- Locates and backs a grinding wheel on its motor arbor.
- Datum: the face toward the wheel, on the arbor axis.
- Wheel: 200 x 32 mm, vitrified, at 2,800 rpm, with a card blotter 90 mm across and 0.5 thick on each side.
- Outer flange: presses the far side on a ring from 58 to 78 mm diameter. Both flanges must bear alike.
- Arbor: 19.98 mm, with a 25 mm shoulder 13.5 mm behind the datum. A 6 x 6 x 12 key starts 0.5 mm from the shoulder and stands 2.5 mm out of the shaft.
- Guard: its fixed back plate lies behind the flange, with its front 8 mm behind the datum and a 66 mm hole round the arbor.
- Clamping: 40 N m on an M16 x 1.5 nut, about 12.5 kN.
- Drive: 370 W, 1.3 N m running.
- Rule for such flanges: at least a third of the wheel's diameter, and 9.5 mm thick at the bore.
- Dry grit. Yearly need: 300.

A vitrified wheel cracks if it is squeezed unevenly, so the bearing ring must run true and match the one opposite. I turn the flange from C45, with bore and wheel face cut in one chucking. The hub's back seats on the shoulder and so sets how the ring runs: I face it in a second chucking, with the ring against bored soft jaws, parallel to the ring within 0.02 mm across the hub. Then I broach the keyway and blacken the flange.

It is 78 mm across, above the 67 mm that a third of the wheel requires. The middle of the face is recessed 1.6 mm, so only the ring from 58 to 78 mm presses on the blotter.

The clamping force enters at the shoulder and leaves near the rim, so bending is greatest toward the bore. The section therefore grows from 3 mm at the rim to a 40 mm hub. The slope also keeps the turning flange 1.5 mm clear of the guard's back plate. At the bore 11.9 mm remains, above the required 9.5.

The keyway is 6.05 mm wide and reaches 12.8 mm from the axis, 0.3 mm clear of the key's top.

CAD program (FreeCAD, mm):

```python
"""Inner flange."""

import FreeCAD as App
import Part
from FreeCAD import Vector

ARBOR_D = 20
FLANGE_D = 78
FLANGE_HUB_D = 40
FLANGE_RIM = 3
FLANGE_RECESS = 58
RECESS_DEPTH = 1.6
INNER_T = 13.5
KEYWAY_W = 6.05
KEYWAY_TO = 12.8


def flange_section(thickness):
    """From the face on the blotter at z = 0; the recess leaves only the rim to press."""
    return [
        Vector(ARBOR_D / 2, 0, RECESS_DEPTH),
        Vector(FLANGE_RECESS / 2 - RECESS_DEPTH, 0, RECESS_DEPTH),
        Vector(FLANGE_RECESS / 2, 0, 0),
        Vector(FLANGE_D / 2, 0, 0),
        Vector(FLANGE_D / 2, 0, FLANGE_RIM),
        Vector(FLANGE_HUB_D / 2, 0, thickness),
        Vector(ARBOR_D / 2, 0, thickness),
    ]


# keyway for a 6 x 6 key, DIN 6885
keyway = Part.makeBox(KEYWAY_TO, KEYWAY_W, INNER_T, Vector(0, -KEYWAY_W / 2, 0))

points = flange_section(INNER_T)
section = Part.Face(Part.makePolygon(points + [points[0]]))
flange = section.revolve(Vector(0, 0, 0), Vector(0, 0, 1), 360)

result = flange.cut(keyway)
Part.show(result)
```
